Base of a window cleaning robot; it carries everything and leads air from two suction pads to a central fan. 100,000 a year. Glass is z=0, fan axis 0/0, positions x/y in mm; * repeats half a turn round.

Pads: 16x5 bearings at 74/0*, z=19.5–24.5, 16 N upward; seal lips run at z=23, radius 41. Greased gears, radius 26 there, stay shut off from the suction air; their webs, underside z=30.4, land on the base when a cloth ring is pulled off its pad. Gear pins: 4 mm, 97.2/20.2*, from z=22, 60 N sideways. Motors*: 27.7x37.8, front x=78, y=41.2, z=40, with a 1.2 mm plate on the front; their cooling air leaves through the floor, outside the seals; worm bearing 7x3 from x=108.8.

Duct cover: z=31; screws 97.3/-23.3*, 118/5.6*, 96/52*, 47.6/58.8*; fan ±23/±39.8. Shell: z=35, 278x134, round ends; screws ±123.7/±26.3, 0/±58, z=43.

Main board: z=50; -118.5/9, -95.5/40, -50/39.5. Side board: z=33; -66/53.5, -28/53.5. Battery: 53x29.4x29.4 at 58.8/-43.5. Rope: 3 mm, ±131.5/0. Outside-air tube: -9/51.

0–40 °C, damp.

One moulding holds pads, gears and motors, so their distances need no adjusting on the line. ABS suits it: it shrinks little over 278 mm and takes tapping screws. The tool parts at the seam with the shell, and the walls inside are drafted to draw upward.

The floor is 1.6 mm thick and the rim up to 2.4 mm. Air rises through ports beside each gear case, no further out than radius 38, so the seal at 41 runs on an unbroken face. Walls 1.6 mm thick at their foot part the gears from the suction air. The duct's own walls stop at z=30, which leaves 1 mm under the cover for a gasket.

Each pad bearing enters from below against a shoulder that takes the 16 N. Eight ribs grip it by 0.1 mm, where a plain moulded bore would vary too much. The motors lie in saddles cut 0.08 mm under their diameter. Hollow towers lift the shell's screws to z=43 and keep their heads inside the base.

The part in CadQuery (millimetres):

```python
"""Chassis."""

import math
import cadquery as cq


def slope(angle):
    return math.tan(math.radians(angle))


def polar(r, angle, x=0, y=0):
    return x + r * math.cos(math.radians(angle)), y + r * math.sin(math.radians(angle))


def both_ends(*points):
    """The points, and the same half a turn about the fan's axis."""
    return [*points, *((-x, -y) for x, y in points)]


PAD_X = 74  # each pad's axis from the fan's
BODY_X, BODY_R = 72, 67  # centres and radius of the body's round ends
RIM_Z = 23
SEAM_Z = 35
WALL, THIN, RIB = 2, 1.6, 1.2
DRAFT = 1
CRUSH, CRUSH_R = 0.1, 0.6  # ribs in a moulded seat stand so far into the steel part; their radius
PILOT_D = 2.1
CLEAR_D = 2.9
BOSS_D = 5.6
PILOT_DEPTH = 7
EYE_X = 131.5
EYE_D = 5
EYE_WALL = 2
LIP_H, LIP_T = 2, 1.1
SHELL_SCREW_R = 58
SHELL_SCREWS = both_ends(polar(SHELL_SCREW_R, 27, BODY_X), polar(SHELL_SCREW_R, -27, BODY_X), (0, SHELL_SCREW_R))
TOWER_Z = 43
MODULE = 0.8
STARTS, WHEEL_TEETH, PINION_TEETH, GEAR_TEETH = 2, 43, 13, 64
WORM_PD = 6.4
HELIX = math.degrees(math.asin(STARTS * MODULE / WORM_PD))
WORM_PITCH = math.pi * MODULE / math.cos(math.radians(HELIX))
WHEEL_PD = WHEEL_TEETH * WORM_PITCH / math.pi
PIN_BEARING = 41  # from the pad's axis to the compound gear's
PIN_X, PIN_Y = polar(MODULE * (PINION_TEETH + GEAR_TEETH) / 2, PIN_BEARING, PAD_X)
PIN_D = 4
PIN_Z = 22
PIN_BOSS = 7.4
PINION_FOOT = 26
WHEEL_Z = 36.5
WHEEL_W = 7
GEAR_Z = 27
GEAR_W = 9
GEAR_WEB = 2.2
WORM_X, WORM_Y, WORM_Z = 82, PIN_Y + (WHEEL_PD + WORM_PD) / 2, WHEEL_Z + WHEEL_W / 2
JOURNAL_FROM = 26.8
TIP_OD = 7
TIP_W = 3
TIP_X = WORM_X + JOURNAL_FROM
DRIVE_D = 27.7
DRIVE_X = 78  # the can's front
PLATE_T = 1.2
CRADLE_W, CRADLE_T, CRADLE_Z, CRADLE_PINCH = 22, 1.4, 29.5, 0.08  # the saddles are so much smaller than the can
RIM_T, RIM_LEAN, RIM_EDGE_R = 2.4, 3, 2
FLOOR_Z = RIM_Z + THIN
TOWER_D, TOWER_BORE, ROPE_W = 8.4, 5.6, 4
DUCT_Z, DECK_Z = 30, 31  # top of the duct's wall; underside of the cover
GASKET_T = 1.5
CASE_R = 27.7
WHEEL_CASE_R = 20.2
HUMP_FROM, HUMP_TO, HUMP_R = 52, 83, 15.4  # middle of the walls round each drive motor's bay
COOL_X = 65
COOL_L = 21
COOL_OUT_W, COOL_OUT_Y = 2.6, (47, 52)  # the drive motors' cooling air leaves by slots in the floor, outside the seal's track
NOSE_X, NOSE_Y, NOSE_R = 114.5, WORM_Y + 5.6, 5  # middle of the walls round the worm; their corner clears the shell
CHANNEL_Y = WORM_Y - HUMP_R  # middle of the duct's sides
AIR_PORT_R = 38  # each pad's air comes up through the floor between the gear case and this radius
EAR_OUT = 5.2
COVER_SCREWS = both_ends(polar(CASE_R + EAR_OUT, -45, PAD_X), polar(WHEEL_CASE_R + EAR_OUT, -35, PIN_X, PIN_Y),
                         (96, NOSE_Y + EAR_OUT), (HUMP_FROM - 4.4, WORM_Y + HUMP_R + 2.2))
BEARING_OD = 16
BEARING_W = 5
BEARING_Z = 19.5
BEARING_TOP = BEARING_Z + BEARING_W
HOUSING_R = 40.5
FAN_SCREWS = both_ends(*(polar(HOUSING_R + 5.5, angle) for angle in (60, 120)))
MAIN_Z = 50
MAIN_POSTS = [(-118.5, 9), (-95.5, 40), (-50, 39.5)]
SIDE_Z = 33
SIDE_AT = (-47, 53.5)
SIDE_L = 46
SIDE_POSTS = [(SIDE_AT[0] + way * (SIDE_L / 2 - 4), SIDE_AT[1]) for way in (-1, 1)]
BARB_D, BARB_BORE, BARB_H = 3.2, 1.3, 7
VENT_AT = (-9, 51)
VENT_TOP = 38
CELL_D, PACK_L, PACK_X, PACK_Y, PACK_PLAY = 14.7, 53, 58.8, -43.5, 0.2  # four 14500 cells with their sleeve


def at(points, body):
    """A copy of the body at each point."""
    return cq.Workplane(obj=cq.Compound.makeCompound([body.val().moved(cq.Location((x, y, 0))) for x, y in points]))


def both_ways(body):
    """The body, and the same half a turn about the fan's axis."""
    return body.union(body.rotate((0, 0, 0), (0, 0, 1), 180))


def turned(*points):
    """The profile (r, z), turned about z."""
    return cq.Workplane("XZ").polyline(points).close().revolve(360, (0, 0, 0), (0, 1, 0))


def post(points, d, z0, z1, draft=DRAFT):
    """Round bosses or cores, d across at z0 and narrowing toward z1."""
    far = d / 2 - abs(z1 - z0) * slope(draft)
    return at(points, turned((0, z0), (d / 2, z0), (far, z1), (0, z1)))


def bore(points, d, z0, z1):
    return post(points, d, z0, z1, 0)


def pilots(points, mouth, end):
    """Cored holes for the self-tapping screws."""
    return post(points, PILOT_D + 0.05, mouth, end, 0.6)


def ribbed_seat(points, d, mouth, floor, ribs):
    """A drafted seat with a lead-in, whose crush ribs centre and hold a part of diameter d."""
    way = math.copysign(1, floor - mouth)
    hollow = turned((0, mouth), (d / 2 + 0.5, mouth), (d / 2 + 0.12, mouth + 0.4 * way), (d / 2 + 0.04, floor), (0, floor))
    rib = turned((0, mouth + 0.5 * way), (CRUSH_R / 2, mouth + 0.5 * way), (CRUSH_R, mouth + 1.2 * way), (CRUSH_R, floor), (0, floor))
    return at(points, hollow.cut(at([polar(d / 2 - CRUSH + CRUSH_R, i * 360 / ribs) for i in range(ribs)], rib)))


def blade(length, width, z0, z1, draft=DRAFT / 2):
    """A rib along x about the z axis, of that size at z0 and narrowing toward z1."""
    less = 2 * abs(z1 - z0) * slope(draft)
    return (
        cq.Workplane("XY", origin=(0, 0, z0))
        .rect(length, width)
        .workplane(offset=z1 - z0)
        .rect(length - less, width - less)
        .loft(ruled=True)
    )


def oval(x, r, z0, z1, lean=0):
    """A slot with its round ends centred at -x and x, of radius r at z0 and leaning in toward z1."""
    far = r - abs(z1 - z0) * slope(lean)
    return (
        cq.Workplane("XY", origin=(0, 0, z0))
        .slot2D(2 * (x + r), 2 * r)
        .workplane(offset=z1 - z0)
        .slot2D(2 * (x + far), 2 * far)
        .loft(ruled=True)
    )


def case_tray(grow, draft):
    """The chassis's part of the gear case and motor bay on +x, grown from the middle of its walls."""
    def box(x0, y0, x1, y1, corner):
        plan = cq.Sketch().rect(x1 - x0 + 2 * grow, y1 - y0 + 2 * grow).vertices().fillet(corner + grow)
        return (
            cq.Workplane("XY", origin=((x0 + x1) / 2, (y0 + y1) / 2, FLOOR_Z))
            .placeSketch(plan)
            .extrude(DECK_Z - FLOOR_Z, taper=draft)
        )

    motor_bay = blade(HUMP_TO - HUMP_FROM + 2 * grow, 2 * (HUMP_R + grow), FLOOR_Z, DECK_Z, draft)
    return (
        post([(PAD_X, 0)], 2 * (CASE_R + grow), FLOOR_Z, DECK_Z, draft)
        .union(post([(PIN_X, PIN_Y)], 2 * (WHEEL_CASE_R + grow), FLOOR_Z, DECK_Z, draft))
        .union(box(HUMP_FROM, -CHANNEL_Y, PAD_X, WORM_Y, 2.6))
        .union(box(PAD_X - 5, PIN_Y - 4, NOSE_X, NOSE_Y, NOSE_R))
        .union(motor_bay.translate(((HUMP_FROM + HUMP_TO) / 2, WORM_Y, 0)))
    )


def duct(grow, z0, z1):
    """The air's way from both pads to the fan, between the gear cases."""
    return (
        cq.Workplane("XY", origin=(0, 0, z0))
        .rect(2 * (HUMP_FROM + grow), 2 * (CHANNEL_Y + grow))
        .extrude(z1 - z0)
        .cut(bore(pads, 2 * (CASE_R - grow), z0, z1))
    )


def along_motor(d, x0, x1):
    return cq.Workplane("YZ", origin=(x0, WORM_Y, WORM_Z)).circle(d / 2).extrude(x1 - x0)


pads, pins, eyes = both_ends((PAD_X, 0)), both_ends((PIN_X, PIN_Y)), both_ends((EYE_X, 0))
seat, web = BEARING_OD / 2, GEAR_Z + (GEAR_W - GEAR_WEB) / 2

# they part the duct from the gear cases
walls = (
    at([(0, -CHANNEL_Y), (0, CHANNEL_Y)], blade(2 * HUMP_FROM + 6, THIN, FLOOR_Z, DECK_Z, DRAFT))
    .union(both_ways(case_tray(THIN / 2, DRAFT)))
    .cut(both_ways(case_tray(-THIN / 2, -DRAFT)))
    .cut(both_ways(along_motor(DRIVE_D - CRADLE_PINCH, HUMP_FROM - 2, HUMP_FROM + 2)))
    .cut(duct(THIN / 2 + 0.2, DUCT_Z, DUCT_Z + GASKET_T))
)

# a saddle for the can, a rib before its plate, and a pedestal under the worm's bearing
cradle = (
    blade(CRADLE_T, CRADLE_W, FLOOR_Z, CRADLE_Z)
    .translate((DRIVE_X - CRADLE_T / 2 - 0.05, WORM_Y, 0))
    .cut(along_motor(DRIVE_D - CRADLE_PINCH, HUMP_FROM, DRIVE_X))
    .union(blade(CRADLE_T, CRADLE_W, FLOOR_Z, CRADLE_Z - 0.7).translate((DRIVE_X + PLATE_T + CRADLE_T / 2 + 0.05, WORM_Y, 0)))
)
for length, width in ((CRADLE_T, TIP_OD - 1), (TIP_W + 1, CRADLE_T)):
    cradle = cradle.union(blade(length, width, FLOOR_Z, WORM_Z - TIP_OD / 2, 0.6).translate((TIP_X + TIP_W / 2, WORM_Y, 0)))

# two saddles and two end stops
pack = (
    cq.Workplane("XY", origin=(PACK_X, PACK_Y, FLOOR_Z + CELL_D))
    .box(PACK_L, 2 * (CELL_D + PACK_PLAY), 2 * (CELL_D + PACK_PLAY))
    .edges("|X")
    .fillet(CELL_D / 2 + PACK_PLAY)
)
saddles = [(PACK_X + way * (PACK_L / 2 - 10), PACK_Y - 0.5) for way in (-1, 1)]
stops = [(PACK_X + way * (PACK_L / 2 + RIB / 2 + PACK_PLAY), PACK_Y) for way in (-1, 1)]
pack_cradle = (
    at(saddles, blade(RIB + 0.1, 2 * CELL_D + 7, FLOOR_Z, DUCT_Z + 0.5))
    .union(at(stops, blade(RIB, CELL_D, FLOOR_Z, DUCT_Z + 0.5)))
    .cut(pack)
    .cut(case_tray(0, 0))
)

air_ports = bore(pads, 2 * AIR_PORT_R, RIM_Z, FLOOR_Z).intersect(duct(-THIN / 2 - 0.3, RIM_Z, FLOOR_Z))
cooling_slot = oval((COOL_L - COOL_OUT_W) / 2, COOL_OUT_W / 2, RIM_Z, FLOOR_Z, -DRAFT)

chassis = (
    oval(BODY_X, BODY_R, SEAM_Z, RIM_Z, RIM_LEAN)
    .faces("<Z")
    .edges()
    .fillet(RIM_EDGE_R)
    .union(oval(BODY_X, BODY_R - RIM_T + LIP_T, SEAM_Z, SEAM_Z + LIP_H, DRAFT))
    .cut(oval(BODY_X, BODY_R - RIM_T + 0.1, SEAM_Z + LIP_H, FLOOR_Z, 2))
    .union(walls)
    .union(pack_cradle)
    .union(both_ways(cradle))
    .cut(air_ports)
    .cut(at(both_ends(*[(COOL_X, y) for y in COOL_OUT_Y]), cooling_slot))
)

# bearing seats, open below; the sealed bearing shuts the gear case off from the pad
chassis = (
    chassis.union(post(pads, BEARING_OD + 2 * WALL, RIM_Z, BEARING_Z))
    .union(post(pads, BEARING_OD + 2 * WALL, FLOOR_Z, BEARING_TOP + 1.5))
    .cut(ribbed_seat(pads, BEARING_OD, BEARING_Z, BEARING_TOP, 8))
    .cut(post(pads, BEARING_OD - 2.2, BEARING_TOP, DUCT_Z, -DRAFT))
)
# a collar under the gear's web takes the pull when a cloth ring is snapped off
collar = turned((seat - 0.4, BEARING_TOP + 1), (seat + 1.1, BEARING_TOP + 1), (seat + 1, web - 0.3), (seat - 0.3, web - 0.3))
chassis = chassis.union(at(pads, collar))

# seats of the gear pins
chassis = (
    chassis.union(post(pins, PIN_BOSS, RIM_Z, PIN_Z - 1.3))
    .union(post(pins, PIN_BOSS, FLOOR_Z, PINION_FOOT - 0.05))
    .cut(ribbed_seat(pins, PIN_D, PINION_FOOT - 0.05, PIN_Z, 4))
)

# bosses for cover, fan housing and boards
chassis = (
    chassis.union(post(COVER_SCREWS + FAN_SCREWS, BOSS_D, DECK_Z, FLOOR_Z, -DRAFT))
    .cut(pilots(COVER_SCREWS + FAN_SCREWS, DECK_Z, DECK_Z - PILOT_DEPTH))
    .union(post(SIDE_POSTS, BOSS_D, SIDE_Z, FLOOR_Z, -DRAFT))
    .cut(pilots(SIDE_POSTS, SIDE_Z, FLOOR_Z))
    .union(post(MAIN_POSTS, BOSS_D + 0.4, MAIN_Z, FLOOR_Z, -1.5))
    .cut(pilots(MAIN_POSTS, MAIN_Z, MAIN_Z - PILOT_DEPTH))
    .cut(post(MAIN_POSTS, 4.4, RIM_Z, MAIN_Z - PILOT_DEPTH - 1.5, 1.5))
)

# nipple that gives the pressure sensor the air outside
chassis = (
    chassis.union(post([VENT_AT], BOSS_D - 0.4, VENT_TOP - BARB_H + 2, FLOOR_Z, -DRAFT))
    .union(post([VENT_AT], BARB_D, VENT_TOP, FLOOR_Z, -DRAFT))
    .cut(post([VENT_AT], BOSS_D - 2.8, RIM_Z, VENT_TOP - BARB_H + 0.5))
    .cut(bore([VENT_AT], BARB_BORE, RIM_Z, VENT_TOP))
)

# towers for the shell's screws and for the rope
chassis = (
    chassis.union(post(SHELL_SCREWS, TOWER_D, TOWER_Z, FLOOR_Z, -DRAFT))
    .cut(post(SHELL_SCREWS, TOWER_BORE, TOWER_Z - WALL, RIM_Z, -DRAFT))
    .cut(bore(SHELL_SCREWS, CLEAR_D, TOWER_Z - WALL, TOWER_Z))
    .union(post(eyes, EYE_D + 2 * EYE_WALL, SEAM_Z, FLOOR_Z, -DRAFT))
    .union(at(both_ends((EYE_X + EYE_D / 2 + 2, 0)), blade(3, EYE_D + 1, FLOOR_Z, SEAM_Z)))
    .cut(post(eyes, EYE_D, SEAM_Z, RIM_Z, -DRAFT))
)
# a groove keeps the rope off the turning cloth
chassis = chassis.cut(at(both_ends((EYE_X + EYE_D, 0)), blade(2 * EYE_D, ROPE_W, RIM_Z, RIM_Z + RIM_EDGE_R, 10)))

result = chassis
```
